- One corner of a spray drone's undercarriage: it runs outward along the ground, then up to the frame. Datum: aircraft's middle at ground level, x outward, z up, mm.
- Inner end: fits over a carbon cross tube, Ø45.6, whose outer ply is glass, so that no carbon touches aluminium; axis at z 32, end at x 430. A fitting on that tube ends at x 304. Overlap at least 100.
- Upper end: at (474.8,582.5), leaning 16° inboard, it enters a socket of 50.2 bore, 70 deep. An M6 bolt crosses it fore and aft, 30 from the end.
- A rubber foot ring sits round it at x 379.
- Landing: 1,470 N up at the foot. Assume that this leg carries it alone.
- Room: x up to 700.
- Stones, stubble, chemicals. 400 a year.

One bent tube replaces a skid, a leg and the joint between them, at the corner that a tilted landing hits first. The socket asks for 50 mm outside. A 2 mm wall gives a bore of 46 mm, which leaves 0.2 mm all round the cross tube for adhesive.

The worst section is the outermost point of the bend, 221 mm from the foot: 1,470 N × 0.221 m = 325 N m. Over a section modulus of 3,480 mm³ that is 93 MPa in a straight tube, about a third of the 276 MPa at which 6061-T6 yields. But a thin tube flattens in so tight a bend. With h = wall × bend radius / tube radius² = 2 × 100 / 24² = 0.35, the stress round the wall peaks at 1.8 / h^⅔ = 3.6 times as much, about 340 MPa, so the skin yields at the bend's sides. The bend gives way at about 0.935 × h^⅔ × 48² mm² × 2 mm × 276 MPa = 590 N m, 1.8 times the load: it holds, but may keep a slight set. Load the first leg to 1,470 N and measure that set before the rest are made. Aluminium dents and bends in a bad landing, where carbon would splinter.

The tube starts at x 315, clear of the fitting, and overlaps the cross tube by 115 mm. It turns through 106° at a radius of 100 mm, twice its diameter. That is tight for hardened tube, so it is bent soft and heat-treated afterwards. The cross hole is drilled after bending, and powder coat over a conversion coat protects the tube from spray. The top 70 mm is masked from the powder, which at 0.06 to 0.1 mm thick would fill the 0.1 mm that the socket leaves all round. The bore at the inner end is masked too, for the adhesive. There the conversion coat protects alone.

The model, in FreeCAD:

```python
"""Leg. Skid and leg in one bent tube; x runs outward from the aircraft's middle."""

import math
import FreeCAD as App
import Part
from FreeCAD import Vector

CLEAR = {3: 3.4, 4: 4.5, 5: 5.5, 6: 6.6, 8: 9, 12: 13}


def sin(a):
    return math.sin(math.radians(a))


def cos(a):
    return math.cos(math.radians(a))


FOOT_D = 64
SKID_Z = FOOT_D / 2
LEG_D, LEG_WALL, LEG_START, LEG_BEND_X, LEG_R, LEG_LEAN, LEG_L = 50, 2, 315, 500, 100, 16, 440
LEG_FOOT = Vector(LEG_BEND_X + LEG_R * cos(LEG_LEAN), 0, SKID_Z + LEG_R + LEG_R * sin(LEG_LEAN))  # where the straight part begins
KNEE_BOLT = -30


def cross_hole(at, way, d=CLEAR[6]):
    return Part.makeCylinder(d / 2, 120, at - way * 60, way)


up = Vector(-sin(LEG_LEAN), 0, cos(LEG_LEAN))
top = LEG_FOOT + up * LEG_L

start = Vector(LEG_START, 0, SKID_Z)
bend = Vector(LEG_BEND_X, 0, SKID_Z)
mid = (LEG_LEAN - 90) / 2
bend_mid = Vector(LEG_BEND_X + LEG_R * cos(mid), 0, SKID_Z + LEG_R + LEG_R * sin(mid))
path = Part.Wire([
    Part.LineSegment(start, bend).toShape(),
    Part.Arc(bend, bend_mid, LEG_FOOT).toShape(),
    Part.LineSegment(LEG_FOOT, top).toShape(),
])


def rod(radius):
    profile = Part.Wire(Part.makeCircle(radius, start, Vector(1, 0, 0)))
    return path.makePipeShell([profile], True, False)


leg = rod(LEG_D / 2).cut(rod(LEG_D / 2 - LEG_WALL))
leg = leg.cut(cross_hole(top + up * KNEE_BOLT, Vector(0, 1, 0)))

result = leg
Part.show(result)
```
